Job: carry the video transmitter board above the flight control board in a small quadcopter. Three are used per craft, 900 a year.

Each one sits round an M2 screw. Below it is the head of a brass eyelet, 4.2 mm across with a 2.1 mm bore. Above it is the video board, 1 mm thick, with a 2.2 mm hole in a rounded ear of 3 mm radius. The distance from eyelet head to board is 5.0 mm, and it must be equal at all three or the board is bent. A lock nut on top clamps the pile; allow 100 N.

Live copper lies close by on both boards, so the part must not be able to short anything. Stay inside the ear's outline. Every tenth of a gram counts.

Live copper on both sides rules out metal. Acetal insulates, is light and cuts cleanly, so the spacer is made from 5 mm rod, a stock size: turned to 4.5 mm, drilled, parted, then faced to 5.0 mm so that all three match.

The 4.5 mm diameter lies well inside the ear's 6 mm. The bore is 2.2 mm, an easy slip over the M2 screw. Chamfers of 0.3 mm on the outer edges leave end faces 3.9 mm across, which rest wholly on the 4.2 mm eyelet head. Their area is π/4 x (3.9² - 2.2²) = 8.1 mm², so 100 N of clamping presses with about 12 MPa. Acetal stands several times that for a short time; the nut needs no more than a light turn.

CAD program (FreeCAD, mm):

```python
"""Stack spacer."""

import FreeCAD as App
import Part
from FreeCAD import Vector

M2_CLEAR = 2.2
SPACER_D, SPACER_H, SPACER_CHAMFER = 4.5, 5, 0.3

spacer = Part.makeCylinder(SPACER_D / 2, SPACER_H)
rims = [e for e in spacer.Edges if isinstance(e.Curve, Part.Circle)]
spacer = spacer.makeChamfer(SPACER_CHAMFER, rims)
hole = Part.makeCylinder(M2_CLEAR / 2, SPACER_H + 2, Vector(0, 0, -1))
spacer = spacer.cut(hole)

result = spacer
Part.show(result)
```
